A toy's launcher is raised by half a turn of a crank and a link. Design the crank, which must also protect fingers and gears. Heights are along its axis.

- It is driven by a wheel at 1.55 to 4.75 mm with a 4.05 mm bore. The wheel's recess, open upward from 2.75 mm, has a radius of 11.6 mm and twelve notches out to 12.45 mm.
- It must pass on 0.07 N m and give way at about 0.09 N m, alike in both directions.
- A bearing of 3.85 mm runs from -1.75 mm down to -12.2 mm.
- The link's eye, 5.2 mm wide, lies at 7.5 to 10.5 mm, 11.2 mm off the axis.
- Above 10.9 mm a curved groove, about 5.3 mm wide, follows the same radius and ends at both stops.
- A hand on the raised launcher pushes 92 N along the link, straight at the axis.
- 150,000 a year.

Crank, shaft, pin and slip clutch are one acetal moulding, because acetal springs back and slides well.

Four curved arms, 1.4 mm thick, lie in the wheel's recess with a round nose each. Under too much torque they bend inward and jump to the next notch. Two lead and two trail, so the clutch gives alike both ways. Its 0.09 N m is set by the arms' thickness and must be tested.

The link's pin is 5 mm across and reaches up to 13.5 mm, into the groove. Without that support, 92 N at 10.7 mm above the bearing would bend the 3.8 mm shaft to about 180 MPa. Held at both ends, the crank carries the push, and the pin sees about 20 MPa under the link. A 2 mm core keeps the pin from sinking. The shaft stops at -11.5 mm, which leaves 0.7 mm for the gate's scar.

CAD program (CadQuery, mm):

```python
"""Lift crank. Its spring arms lie in a clutch wheel. They give before a finger under the launcher is hurt, or a hand on it breaks a tooth."""

import math
import cadquery as cq

CLUTCH_NOTCH = 12.45
CLUTCH_RIM = 11.2
CLUTCH_NOSE = 75
LIFT_CLUTCH_ARM = 1.4
CLUTCH_FLOOR = 1.3
CLUTCH_FACE = 2.1
PIVOT = (134, 128)
RAISED = 26
LIFT_LUG = (88, 108.5)
LIFT_CRANK = (90, 82)
LINK_Z = (7.5, 10.5)
LINK_PIN = 5
LIFT_WHEEL_Z = 1.55
LIFT_SHAFT = 3.65


def polar(r, angle, centre=(0, 0)):
    return centre[0] + r * math.cos(math.radians(angle)), centre[1] + r * math.sin(math.radians(angle))


def bearing(a, b):
    return math.degrees(math.atan2(b[1] - a[1], b[0] - a[0]))


def swung(point, angle, centre=(0, 0)):
    return polar(math.dist(point, centre), bearing(centre, point) + angle, centre)


def peg(point, d, root, tip, draft):
    """A round boss, or the pin that forms a hole: d across at the tip."""
    high = abs(tip - root)
    cone = cq.Solid.makeCone(
        d / 2 + high * math.tan(math.radians(draft)),
        d / 2,
        high,
        cq.Vector(point[0], point[1], root),
        cq.Vector(0, 0, tip - root),
    )
    return cq.Workplane(obj=cone)


def both(points):
    return [*points, *[(-p[0], *p[1:]) for p in points]]


def clutch_arms(thick, z, high):
    """Two of the four spring arms lead and two trail, so that a clutch slips alike forward and back."""
    inner, outer, end = CLUTCH_RIM - thick, CLUTCH_RIM, CLUTCH_NOSE + 7
    plane = cq.Workplane("XY", origin=(0, 0, z))
    anchor = (
        plane.moveTo(*polar(outer, -end))
        .threePointArc((outer, 0), polar(outer, end))
        .lineTo(*polar(inner, end))
        .threePointArc(polar(inner, 45), polar(inner, 10))
        .lineTo(*polar(7, 13))
        .lineTo(*polar(7, -13))
        .lineTo(*polar(inner, -10))
        .threePointArc(polar(inner, -45), polar(inner, -end))
        .close()
        .extrude(high)
    )
    noses = (
        plane.pushPoints(both([polar(CLUTCH_NOTCH - 1.2, s * CLUTCH_NOSE) for s in (1, -1)]))
        .circle(1)
        .extrude(high)
    )
    return (
        plane.circle(7.4)
        .extrude(high)
        .union(anchor)
        .union(anchor.rotate((0, 0, 0), (0, 0, 1), 180))
        .union(noses)
    )


LUG_UP = swung(LIFT_LUG, -RAISED, PIVOT)
LIFT_THROW = (math.dist(LUG_UP, LIFT_CRANK) - math.dist(LIFT_LUG, LIFT_CRANK)) / 2

low, pin = LIFT_WHEEL_Z + CLUTCH_FLOOR, (LIFT_THROW, 0)
web = low + CLUTCH_FACE

arm = (
    cq.Workplane("XY", origin=(LIFT_THROW / 2, 0, web))
    .slot2D(LIFT_THROW + 6.4, 6.4)
    .extrude(LINK_Z[0] - 0.1 - web)
)

result = (
    clutch_arms(LIFT_CLUTCH_ARM, low, CLUTCH_FACE)
    .union(arm)
    .union(peg((0, 0), LIFT_SHAFT, low, -11.5, 0.5))  # the gate's scar has room at the shaft's end
    .union(peg(pin, LINK_PIN - 0.06, web + 1, LINK_Z[1] + 3, 0.5))
    .cut(peg(pin, 2, LINK_Z[1] + 4, LINK_Z[0], 0.6))
)
```
